The worm that tilts a camera's head and must hold it when the power is off. Distances in mm along its axis from the thread's middle.
- Meshes with a bronze wheel of 50 teeth, module 0.6, 20°, at 18.85 centres including 0.1 of play; one start, right hand; greased.
- Two bearings of 4 bore, inner rings from 9.5 to 13.5 on either side.
- Negative end: a pressed-on brass gear, bore 3.9, from -18 to -13.5, clamps the near ring against the worm.
- Positive end: an M3 locking nut, 4 long, from 13.5, takes out the end float.
- Passes through a 9 mm seat at assembly.
- Thrust up to 40 N both ways; 250 rpm.
- Indoor use; 2,000 a year.

Taking the wheel's 15 mm pitch radius and the play off the centres leaves a pitch radius of 3.75 mm for the worm, or 7.5 mm across. With one start of module 0.6 the lead angle is atan(0.6 / 7.5) = 4.6°. The wheel cannot drive it back while friction stays above about 0.075, so no brake is needed.

It is turned from 303 bar, which cuts freely and doesn't rust. Thread and journals come from one chucking, so they run true to each other. The thread is 10 mm long and 8.7 across its tips, which passes the 9 mm seat.

At the near end the inner ring is clamped between a 5.2 mm shoulder and the gear, whose seat is 0.03 over its bore. At the far end the shoulder stands 0.5 mm short of the ring and the journal stops at 12.7, so the nut pushes the ring alone and sets the float. The weakest section is the thread relief, 2.3 mm across: 40 N / 4.15 mm² = 10 MPa.

The model, in build123d:

```python
"""Worm."""

from math import pi, radians, tan
from build123d import *

DRAFT = 0.6  # degrees; only the default of lean(), not used on the worm
PRESSURE_ANGLE = 20
WORM_MODULE = 0.6
WORM_PITCH_D = 7.5
WORM_L = 10
WORM_LEAD, WORM_ROOT_W, WORM_NECK_D = pi * WORM_MODULE, 0.4, 5.2
CHANNEL_W = 25
CHANNEL_T = 3
WORM_BORE = 4
WORM_FLANGE_T = 1
WALL_Y = CHANNEL_W / 2 - CHANNEL_T
BEARING_Y = CHANNEL_W / 2 + WORM_FLANGE_T
WORM_ENDS, JOURNAL_END, WORM_THREAD, THREAD_RELIEF = (-18, 18.5), BEARING_Y - 0.8, 3, (2.3, 1.3)  # a locking nut takes out the end float
GEAR_BORE = 3.9
GEAR_PRESS = 0.03


def lean(depth, angle=DRAFT):
    return depth * tan(radians(angle))


CUT = Mode.SUBTRACT


def turned(*corners):
    """The solid that the outline (radius, z) sweeps round z."""
    with BuildPart() as part:
        with BuildSketch(Plane.XZ):
            with BuildLine():
                Polyline(*corners, close=True)
            make_face()
        revolve()
    return part.part


def ring(bore, outside, z0, z1):
    return turned((bore / 2, z0), (outside / 2, z0), (outside / 2, z1), (bore / 2, z1))


def worm_outline():
    """(radius, z) from the gear's seat over journal, thread and journal to the nut's thread. The far inner ring is free to slide."""
    seat, journal, neck, tip, thread = (GEAR_BORE + GEAR_PRESS) / 2, (WORM_BORE - 0.01) / 2, WORM_NECK_D / 2, WORM_PITCH_D / 2 + WORM_MODULE, WORM_THREAD / 2
    near, far, shoulder, step = *WORM_ENDS, WALL_Y - 0.5, JOURNAL_END
    return [(seat - 0.3, near), (seat, near + 0.3), (seat, -BEARING_Y), (journal, -BEARING_Y + 0.3), (journal, -WALL_Y), (neck, -WALL_Y), (neck, -WORM_L / 2), (tip, -WORM_L / 2),
            (tip, WORM_L / 2), (neck, WORM_L / 2), (neck, shoulder), (journal, shoulder), (journal, step - 0.3), (journal - 0.3, step), (thread, step), (thread, far - 0.4), (thread - 0.4, far)]


root, out = WORM_PITCH_D / 2 - 1.25 * WORM_MODULE, WORM_PITCH_D / 2 + 1.2 * WORM_MODULE
wide = WORM_ROOT_W / 2 + lean(out - root, PRESSURE_ANGLE)
with BuildPart() as groove:
    with BuildLine():
        path = Helix(WORM_LEAD, WORM_LEAD, WORM_PITCH_D / 2)
    with BuildSketch(Plane.XZ):
        Polygon((root, -WORM_ROOT_W / 2), (out, -wide), (out, wide), (root, WORM_ROOT_W / 2), align=None)
    sweep(path=path, is_frenet=True)
with BuildPart() as worm:
    add(turned((0, WORM_ENDS[0]), *worm_outline(), (0, WORM_ENDS[1])))
    add(ring(THREAD_RELIEF[0], WORM_THREAD + 0.1, JOURNAL_END, JOURNAL_END + THREAD_RELIEF[1]), mode=CUT)
    for turn in range(-4, 4):
        with Locations((0, 0, turn * WORM_LEAD)):
            add(groove.part, mode=CUT)

result = worm.part
```
